- Closes the rear of a robot joint over its drive board and plugs.
- Datum: the housing's end face, a ring from 147 to 156 mm across.
- Three hexagon posts stand inside on a 64 mm circle, at 60°, 180° and 300°. Their tops lie 12.9 mm below the datum and have M3 threads 6 mm deep.
- Cables over the board stay 4 mm below the datum.
- Light knocks only. The cap comes off for every check of the board.
- Outside, other links pass close by: keep within 10 mm of the datum.
- Dusty workshop.
- 40 a year.

The posts already stand in the joint, so the cap screws to them and the housing's rim needs no threads. Three bosses, 7 mm across, reach 13.9 mm down from the cap's rim. They touch first and leave a 1 mm gap at the rim, so the screws clamp solid columns and cannot bow the roof. Left open, even a gap of 0.3 mm would let fine dust in to settle on the board and its plugs. So a soft closed-cell foam strip, 3 mm wide and 1.5 mm thick, is stuck round the rim and fills the gap; it comes off with the cap. Its push bends the thin roof's edge up a little, but by less than the 0.5 mm at which the foam would be slack, so it touches all round.

At 40 a year I print it in PA12. Its bosses, holes and wells would all draw straight out of a two-part mould, but so few caps do not pay for one. The cap is 155 mm across, half a millimetre inside the housing all round, and only 7.3 mm high from rim to top. The roof is 2.2 mm thick, the rim 3 mm, and the outer edge is rounded by 6 mm.

The screw heads sink into 6.5 mm wells. With 15 mm of boss under the head, an M3 × 20 screw enters the post by 5 mm, just short of its thread's end.

The part in FreeCAD (millimetres):

```python
"""Large cap. z = 0 lies 0.3 outside the housing's end face, and +z points out of the joint; the rim is cut back for a foam strip, and three bosses reach down to the board's posts."""

import math
import FreeCAD as App
import Part
from FreeCAD import Vector

CLEAR = {3: 3.4, 4: 4.5, 5: 5.5, 6: 6.6, 8: 9, 10: 11, 12: 13.5, 16: 17.5, 20: 22}
HEAD = {3: 5.5, 4: 7, 5: 8.5, 6: 10, 8: 13, 10: 16, 12: 18, 16: 24, 20: 30}  # ISO 4762


def polar(r, angle):
    return r * math.cos(math.radians(angle)), r * math.sin(math.radians(angle))


def ring(pcd, n, start=None):
    """A bolt circle that straddles the x axis, unless it is given a start."""
    return [polar(pcd / 2, (180 / n if start is None else start) + 360 * k / n) for k in range(n)]


def cylinders(d, points, z0, z1):
    return [Part.makeCylinder(d / 2, z1 - z0, Vector(x, y, z0)) for x, y in points]


# Wave 32
REDUCER_DEPTH = 32.5
REDUCER_TAIL = 7
BOARD_T = 1.6
# Motor 85
MOTOR_STACK = 23
# Large
DRUM = 156
END = -123
CAP = 8
REAR_WALL = 9
DRIVE_SCREWS = ring(64, 3, 60)
DRIVE_LIFT = 15
BOARD_TOP = DRIVE_LIFT + BOARD_T
POST_H = 10

input_end = -REDUCER_DEPTH - REDUCER_TAIL
stack_floor = input_end - 5 - MOTOR_STACK
winding_floor = stack_floor - 7
rear_floor = winding_floor - REAR_WALL

CAP_GAP = 0.3  # from the housing's end face to z = 0
RIM_GAP = 1  # from that face to the rim; a foam strip, 3 wide and 1.5 thick, fills it
CAP_SCREW = 20

post = rear_floor - END + CAP_GAP - BOARD_TOP - POST_H
seat = CAP_SCREW - 5 - post  # The screws go 5 into the posts.

cap = Part.makeCylinder(DRUM / 2 - 0.5, CAP)
cap = cap.makeFillet(CAP - 2, [e for e in cap.Edges if e.CenterOfMass.z > CAP - 0.01])

hollow = Part.makeCylinder((DRUM - 7) / 2, 2)
hollow = hollow.fuse(Part.makeCone((DRUM - 7) / 2, (DRUM - 2 * CAP - 1) / 2, CAP - 2.2 - 2, Vector(0, 0, 2)))
cap = cap.cut(hollow)
cap = cap.cut(Part.makeCylinder(DRUM / 2, 1 + RIM_GAP - CAP_GAP, Vector(0, 0, -1)))  # room for the foam strip; the bosses come after, and keep their length

bosses = cylinders(7, DRIVE_SCREWS, -post, CAP - 1.5)
bosses += cylinders(9.2, DRIVE_SCREWS, 0, CAP - 1.5)
cap = cap.multiFuse(bosses).removeSplitter()

for hole in cylinders(CLEAR[3], DRIVE_SCREWS, -post, CAP):
    cap = cap.cut(hole)
for hole in cylinders(HEAD[3] + 1, DRIVE_SCREWS, seat, CAP):
    cap = cap.cut(hole)

result = cap.removeSplitter()
Part.show(result)
```
